- Carries the relief valve on top of a spacecraft's propellant tank, and leads vapour to it. A single piece is needed.
- Tank: stainless 304, a sphere of 186.9 mm outside radius with a 1.9 mm wall and a 20.2 mm hole at its highest point. The joint must be permanent and tight.
- Valve: M10 x 1 nose, 7 mm long, sealing on its shoulder; its hexagon is 17 mm across flats. It points straight up.
- Pressure: 17 bar.
- The valve is tightened after the tank is closed, and the thin wall mustn't take that torque.

Tightening decides the outside. Hexagon bar, 25.4 mm across flats, lets a second spanner hold the boss while the valve is turned, so the dome's wall is spared. It also gives the valve's 17 mm hexagon a full face to seal on.

The body is 22 mm long. Below it a turned spigot, 20 mm across and 4 mm long, drops into the dome's hole, centres the boss and backs the weld. The bar is 304, like the tank.

The M10 x 1 thread is 10 mm deep for a 7 mm nose, so the shoulder seats before the thread ends. A 4 mm passage goes on through the spigot into the vapour. Gas can pass the thread as far as the seal under the shoulder. Even if it pressed on a full 17 mm circle, 17 bar would push the valve out with only 386 N, which is little for an M10 thread, and 7.7 mm of metal stand between thread and flats. The bar is sawn and turned at the spigot. Its other end is then faced smooth in the lathe, and drilled and tapped in the same chucking, so that the valve's shoulder seals on a face square to the thread.

The model, in FreeCAD:

```python
"""Relief boss, drawn upside down: the valve seals on z = 0, and the spigot points along +z."""

import math
import FreeCAD as App
import Part
from FreeCAD import Vector

OUTLET_SPIGOT_D = 20
OUTLET_SPIGOT_L = 4
PORT, PORT_THREAD, PASSAGE_D = 10, 7, 4  # M10 x 1 ports
BOSS_AF = 25.4
BOSS_L = 22


def tapped(size, depth, pitch):
    r = (size - pitch) / 2
    drill_depth = depth + 2.5 * pitch
    thread = Part.makeCylinder(size / 2, depth)
    drill = Part.makeCylinder(r, drill_depth)
    tip = Part.makeCone(r, 0, r * math.tan(math.radians(31)), Vector(0, 0, drill_depth))
    return thread.fuse(drill).fuse(tip)


def port():
    return tapped(PORT, PORT_THREAD + 3, 1)


BOSS_HOLES = [port(), Part.makeCylinder(PASSAGE_D / 2, BOSS_L + OUTLET_SPIGOT_L + 1)]


def tank_boss(across_flats, length, holes):
    """Its spigot stands in the hole at a dome's pole."""
    r = across_flats / 2 / math.cos(math.radians(30))
    corners = [Vector(r * math.cos(math.radians(60 * i)), r * math.sin(math.radians(60 * i)), 0) for i in range(6)]
    hexagon = Part.Face(Part.makePolygon(corners + corners[:1]))
    boss = hexagon.extrude(Vector(0, 0, length))
    boss = boss.fuse(Part.makeCylinder(OUTLET_SPIGOT_D / 2, length + OUTLET_SPIGOT_L)).removeSplitter()
    for hole in holes:
        boss = boss.cut(hole)
    return boss.removeSplitter()


result = tank_boss(BOSS_AF, BOSS_L, BOSS_HOLES)
Part.show(result)
```
